Each mecanum wheel of a camera rover runs on twelve free rollers, and this part is the running surface of one. It grips a metal core 9 mm across and 56 mm long, whose axis is slanted 45° to the wheel's axle and passes it at 53.5 mm, and the wheel must roll as a true 125 mm circle, because any bump shows in the picture. Brackets stand 1 mm beyond each end of the core; one roller may carry 60 N on smooth, dry floors that must not be scratched, and 1,920 are needed a year.

A quiet, gripping surface that spares floors points to natural rubber. At 1,920 a year a simple mould pays. The rubber is pressed round the core, in a mould that parts through the roller's axis, so the barrel comes out without undercuts. A free roller takes the wheel's drive along its own axis, which would push the tread off a smooth core, so the core is roughened and coated with a rubber-to-metal bonding agent first. The mould's two seams run along the barrel, just where it rolls, so their flash must be ground flush afterwards.

The wheel's circle sets the shape. In the middle the radius is 62.5 − 53.5 = 9 mm. At the ends the axis lies √(53.5² + 19.8²) = 57.05 mm from the axle, which leaves a radius of 5.45 mm. One arc through these three points lies up to about 0.2 mm inside the true curve at the ends, but less than 0.1 mm where the next roller takes over, so I accept a plain turned form for the mould.

Over the 9 mm core this gives 4.5 mm of rubber in the middle and 0.95 mm at the ends. The ends are the weak spot and will wear through first. The tread stops flush with the core, so it cannot rub on the brackets.

The part in build123d (millimetres):

```python
"""Roller tread. The barrel follows the wheel's circle."""

from math import hypot, radians, sin
from build123d import *

WHEEL_D = 125
ROLLER_SLANT = 45
ROLLER_ORBIT = 53.5
ROLLER_L = 56
ROLLER_CORE_D = 9

end = WHEEL_D / 2 - hypot(ROLLER_ORBIT, ROLLER_L / 2 * sin(radians(ROLLER_SLANT)))
with BuildPart() as tread:
    with BuildSketch(Plane.XZ):
        with BuildLine():
            ThreePointArc((end, -ROLLER_L / 2), (WHEEL_D / 2 - ROLLER_ORBIT, 0), (end, ROLLER_L / 2))
            Polyline((end, ROLLER_L / 2), (ROLLER_CORE_D / 2, ROLLER_L / 2), (ROLLER_CORE_D / 2, -ROLLER_L / 2), (end, -ROLLER_L / 2))
        make_face()
    revolve(axis=Axis.Z)

result = tread.part
```
